If a robot's control fails, its outer arm must be stopped at 148.3° either side of stretched. This part stands on the inner link and takes the blow. Datum: the elbow axis; the part lies on the link's centreline, toward the shoulder.

- The link's top has a seat 4 mm deep that follows this part's outline with 0.05 mm of play. In its floor are two M5 threads, 59 mm from the axis and 8 mm either side of the centreline.
- A lug on the arm, 14 mm wide and centred on the arm's line, sweeps radii 50.5 to 67.5 mm, starting 1.5 mm above the link and widening from 12 mm.
- Between lug and part goes a urethane pad on each side: 10 thick, 16 long, 12 high.
- A bearing ring of radius 47.5 mm turns there, with a housing of radius 49 mm.
- Blow: 7 kN. 100 a year.

The pads must meet the lug squarely, so the block's two ends are set by the stop angle. Each runs parallel to a line from the axis at 180 - 148.3 = 31.7° to the centreline, and stands back 17 mm for half the lug and one pad. That gives a wedge about 22 mm wide at radius 50 and 44 mm at radius 68.

It is milled from 6061 flat bar and anodised. Of its 16 mm height, 4 mm sits in the link and 12 mm backs the pads, up to where the lug widens.

The seat takes the push, not the screws: 7,000 N over about 16 x 4 mm is 109 MPa, well under the alloy's yield. The blow also tries to tip the block, which puts roughly 2 kN on the worse M5 screw. Both heads are sunk 5.5 mm. Corners have a 2.2 mm radius so that a cutter can make the matching seat.

The part in FreeCAD (millimetres):

```python
"""Stop block."""

import math
import FreeCAD as App
import Part
from FreeCAD import Vector

ELBOW_STOP = 148.3
CLEAR = {3: 3.4, 4: 4.5, 5: 5.5, 6: 6.6, 8: 9}
SINK = {3: (6.5, 3.5), 4: (8, 4.5), 5: (10, 5.5), 6: (11, 7)}


def both_sides(*places):
    """Each place, and its mirror image across the y axis."""
    return [(side * x, y) for x, y in places for side in (-1, 1)]


ARM_LUG_W = 14
BLOCK_NEAR, BLOCK_FAR, BLOCK_H, BLOCK_SCREWS = 50, 68, 12, both_sides((8, 59))
BLOCK_SUNK = 4
BLOCK_CORNER = 2.2
ELBOW_PAD = dict(at=58, length=16, thick=10, height=BLOCK_H)  # takes 13 J with 7 kN


def drilled(top, diameter, depth):
    return Part.makeCylinder(diameter / 2, depth, top, Vector(0, 0, -1))


def counterbored(top, size, through):
    return drilled(top, CLEAR[size], through).fuse(drilled(top, *SINK[size]))


def stop_outline(near, far, half_angle, short=0):
    """A stop on the y axis; its ends stand this much short of two lines from the joint's axis."""
    angle = math.radians(half_angle)
    narrow, wide = (y * math.tan(angle) - short / math.cos(angle) for y in (near, far))
    points = [(-narrow, near), (narrow, near), (wide, far), (-wide, far), (-narrow, near)]
    return Part.Face(Part.makePolygon([Vector(x, y, 0) for x, y in points]))


BLOCK_ANGLE = 180 - ELBOW_STOP

height = BLOCK_SUNK + BLOCK_H
outline = stop_outline(BLOCK_NEAR, BLOCK_FAR, BLOCK_ANGLE, ARM_LUG_W / 2 + ELBOW_PAD["thick"])
block = outline.extrude(Vector(0, 0, height))
block = block.makeFillet(BLOCK_CORNER, [e for e in block.Edges if e.BoundBox.ZLength > height / 2])
for x, y in BLOCK_SCREWS:
    block = block.cut(counterbored(Vector(x, y, height), 5, height))

result = block.removeSplitter()
Part.show(result)
```
